- A rope pulley hangs under the head end of a treatment couch and turns a 2.5 mm wire rope upward to the patient's neck set. This part is one of the two side plates that hold it.
- Datum: the pulley's pin, 10 mm in diameter. The pulley is 62 mm across and needs 20 mm between the plates.
- Above it ends a square post, 20 × 20 mm, centred over the pin, with its end face 36 mm above it.
- Below the pulley sits a rope guard, 6 mm thick. It is held by two 5 mm pins, 39 mm below the datum and 6.5 mm to each side.
- The rope turns half round the pulley. In the worst case it carries 981 N, so the pin pushes up with 1960 N, shared by both plates.
- Needed: 800 a year.

Each plate takes 981 N, which is little for steel. At 4 mm thick in S355 the pin presses on its hole with 981 / (10.2 × 4) = 24 MPa.

The post is as wide as the gap the pulley needs, so the plates lie flat on its sides and set the gap by themselves. They reach 56 mm above the pin, which gives 20 mm of overlap for the weld, and 46 mm below it, past the guard's pins. A plain rectangle 28 mm wide with 4 mm corners covers all of this.

The blank is laser cut and tumbled. The pulley's hole is 10.2 mm, for easy fitting of the pin. The two 5 mm holes hold pressed pins through both plates, so they are reamed after welding, when the plates stand in their final places. Powder coat finishes the frame, with all three holes plugged: a coat of 0.08 mm would narrow each by 0.16 mm, which shuts out the pressed pins and leaves the pulley's pin only 0.04 mm of play.

CAD program (CadQuery, mm):

```python
"""Neck pulley cheek."""

import cadquery as cq

SHEAVE_CHEEK_T = 4
PIN_HOLE = 10.2
KEEPER_D = 5
NECK_GUARD_PINS = [(-6.5, -39), (6.5, -39)]

x0, x1, y0, y1, r = -14, 14, -46, 56, 4
t = SHEAVE_CHEEK_T

result = (
    cq.Workplane("XY")
    .center((x0 + x1) / 2, (y0 + y1) / 2)
    .box(x1 - x0, y1 - y0, t)
    .edges("|Z")
    .fillet(r)
    .cut(cq.Workplane("XY").circle(PIN_HOLE / 2).extrude(t, both=True))
    .cut(
        cq.Workplane("XY")
        .pushPoints(NECK_GUARD_PINS)
        .circle(KEEPER_D / 2)
        .extrude(t, both=True)
    )
)
```
